Each slot of a motor's stator needs insulation between the iron and the copper. Measured from the axis, the slot has a flat floor at 36.1 mm. Its flanks are the parallel sides of two teeth, 6.6 mm wide and 30° apart, and the backs of their shoes lie at 27.8 mm along each tooth's middle. The mouth is 3 mm wide, and the corners have a radius of 0.6 mm. The iron is 68 mm long, and at each end a moulded insulator 2 mm thick covers the teeth. A needle lays 30 turns of 0.8 mm wire round each tooth, so every tenth of a millimetre counts. The winding runs from a 200 V amplifier, at up to 155 °C. Twelve a motor make 240,000 a year.

Copper space is scarce, so the liner is a film of 0.25 mm rather than a moulded sleeve. PPSU keeps its stiffness above 155 °C and can be folded hot. A flat blank is cut on a steel-rule die, then the lips and the flanks are folded over a form.

The film covers floor and flanks, and turns in over the backs of both shoes as far as the mouth. Without these lips the innermost turns could touch the shoes. The outer folds follow the slot's 0.6 mm corners, so the film lies flat on the iron.

It is 71.8 mm long. At each end 1.9 mm stands out of the iron beside the insulator's 2 mm fingers, so that no bare edge of the stack faces the wire where it turns.

CAD program (build123d, mm):

```python
"""Slot liner."""

import math
from build123d import *

STACK_L = 72
END_SHEETS, END_SHEET_T = 2, 1  # plain rings at each end of the stack, wider than the slots, which the liner doesn't line
CORE_L = STACK_L - 2 * END_SHEETS * END_SHEET_T
SLOTS, BORE_D = 12, 54
TOOTH_W, SHOE_BACK, SLOT_FLOOR = 6.6, 27.8, 36.1  # the shoe along a tooth's middle, the floor along a slot's
SLOT_MOUTH, SLOT_R = 3, 0.6
LINER_T = 0.25  # hot-folded film, whose lips cover the shoes up to the mouth
LINER_OUT = 1.9
LINER_L = CORE_L + 2 * LINER_OUT


def polar(radius, angle):
    return radius * math.cos(math.radians(angle)), radius * math.sin(math.radians(angle))


def swung(points, angle):
    """Corners turned about the axis; a third number, the corner's radius, is kept."""
    c, s = polar(1, angle)
    return [(x * c - y * s, x * s + y * c, *rest) for x, y, *rest in points]


def mirrored(points):
    """The corners on the +Y side, and back through their mirror images."""
    return [*points, *[(x, -y, *rest) for x, y, *rest in reversed(points) if abs(y) > 1e-9]]


def figure(points, plane=Plane.XY):
    """A closed sketch through (x, y) corners; a third number rounds that corner."""
    with BuildSketch(plane) as flat:
        Polygon(*[p[:2] for p in points], align=None)
        for radius in sorted({p[2] for p in points if len(p) > 2}):
            spots = [Vector(p[:2]) for p in points if p[2:] == (radius,)]
            fillet([v for v in flat.vertices() if any((Vector(v) - spot).length < 1e-6 for spot in spots)], radius)
    return flat.sketch


HALF_PITCH = 180 / SLOTS


def slot_outline(inset=0, floor=SLOT_FLOOR):
    """The slot that lies on +X, between two teeth with parallel sides; inset: so far inside it."""
    back, side, mouth, radius = SHOE_BACK + inset, TOOTH_W / 2 + inset, SLOT_MOUTH / 2, SLOT_R - inset
    c, s = polar(1, HALF_PITCH)
    flank = swung([(back, -side, radius), ((floor - inset - side * s) / c, -side, radius)], HALF_PITCH)
    return mirrored([(BORE_D / 2 - 1, mouth), ((back - mouth * s) / c, mouth), *flank])


def liner_edge(inset):
    """One face of a slot liner, from one lip round to the other."""
    c, s = polar(1, HALF_PITCH)
    lip = swung([(SHOE_BACK + inset, (SLOT_MOUTH / 2 - SHOE_BACK * s) / c)], HALF_PITCH)
    return mirrored([*lip, *slot_outline(inset)[2:4]])


with BuildPart() as liner:
    extrude(figure([*liner_edge(0), *reversed(liner_edge(LINER_T))]), amount=LINER_L)

result = liner.part
```
